Please design the hub that carries a hot graphite spindle on a rotary seal's shaft.

Datum: the shaft's top end. The shaft is 420 steel, 25 across and bored 8 for hydrogen. It stands 60 out of the seal, and has a flat 10 from its axis between 11.5 and 36.5 down. The cooled chamber floor surrounds it with a 54 hole, from 26 to 52 down.

The spindle's foot, 80 across, has its underside 12 above the datum. Three M6 lock screws come down through it at radius 31, at 30, 150 and 270°, and end level with the datum. Three jack screws between them press down on your part and need about 2 of gap for levelling. The hydrogen must pass into the spindle's 20.00 bore with little leakage.

The rotor weighs 11 kg and takes up to 3 N m. Expect 650 °C at the top; the foot is at about 700 °C. 60 a year.

The part has to stay tight on the shaft as both warm up, so I choose the shaft's own steel, 420, and turn it from bar.

A socket 50 deep, twice the shaft's diameter, holds the rotor upright. The hub is 52 across, which leaves 1 mm in the floor's hole: free to turn, yet close enough for the cold floor to cool it through the hydrogen. One M6 thread meets the flat 19 below the shaft's end. From the flat to the hub's surface is 16, room for a 10 mm set screw and a 6 mm jam screw behind it.

The top flange is 80 across and 12 thick, 2 below the spindle's foot. It has three M6 threads, and its plain face takes the jack screws.

A nose 19.88 across and 8 high enters the spindle as a gap seal. Hot, the steel grows about 0.14 and the graphite 0.06, so the cold play of 0.12 shrinks to 0.04. An 8 mm hole leads the gas through.

The model, in OpenSCAD:

```openscad
// Base plate, upright; z = 0 is the hub's lower end, 50 below the shaft's top end.

$fn = 96;

EDGE = 0.5;
FOOT_D = 80;
LEVEL_R = 31;
LEVEL_SCREW = 6;
BASE_HUB_D = 52;
BASE_H = 60;
BASE_T = 12;
BASE_SOCKET = 50;
BASE_GRUB_Z = 31;
NOSE_D = 19.88;  // the nose is a gap seal for the hydrogen, with 0.04 of play when hot
NOSE_H = 8;
GRUB = 6;
SHAFT_D = 25;
SHAFT_BORE = 8;

LOCKS_AT = [30, 150, 270];  // angles on the LEVEL_R circle

eps = 0.01;

// Hub, top flange and nose, with the hub's and the nose's end edges chamfered
module body() {
    rotate_extrude()
        polygon([
            [0, 0],
            [BASE_HUB_D / 2 - EDGE, 0],
            [BASE_HUB_D / 2, EDGE],
            [BASE_HUB_D / 2, BASE_H - BASE_T],
            [FOOT_D / 2, BASE_H - BASE_T],
            [FOOT_D / 2, BASE_H],
            [NOSE_D / 2, BASE_H],
            [NOSE_D / 2, BASE_H + NOSE_H - EDGE],
            [NOSE_D / 2 - EDGE, BASE_H + NOSE_H],
            [0, BASE_H + NOSE_H]
        ]);
}

module base() {
    difference() {
        body();

        // Shaft socket and bore
        translate([0, 0, -eps])
            cylinder(d = SHAFT_D, h = BASE_SOCKET + eps);
        translate([0, 0, -eps])
            cylinder(d = SHAFT_BORE, h = BASE_H + NOSE_H + 2 * eps);

        // Threads for the lock screws
        for (angle = LOCKS_AT)
            rotate([0, 0, angle])
                translate([LEVEL_R, 0, BASE_H - BASE_T - eps])
                    cylinder(d = LEVEL_SCREW, h = BASE_T + 2 * eps);

        // Grub screw, from the socket out through one side of the hub
        translate([0, 0, BASE_GRUB_Z])
            rotate([0, 90, 0])
                cylinder(d = GRUB, h = BASE_HUB_D);
    }
}

base();
```
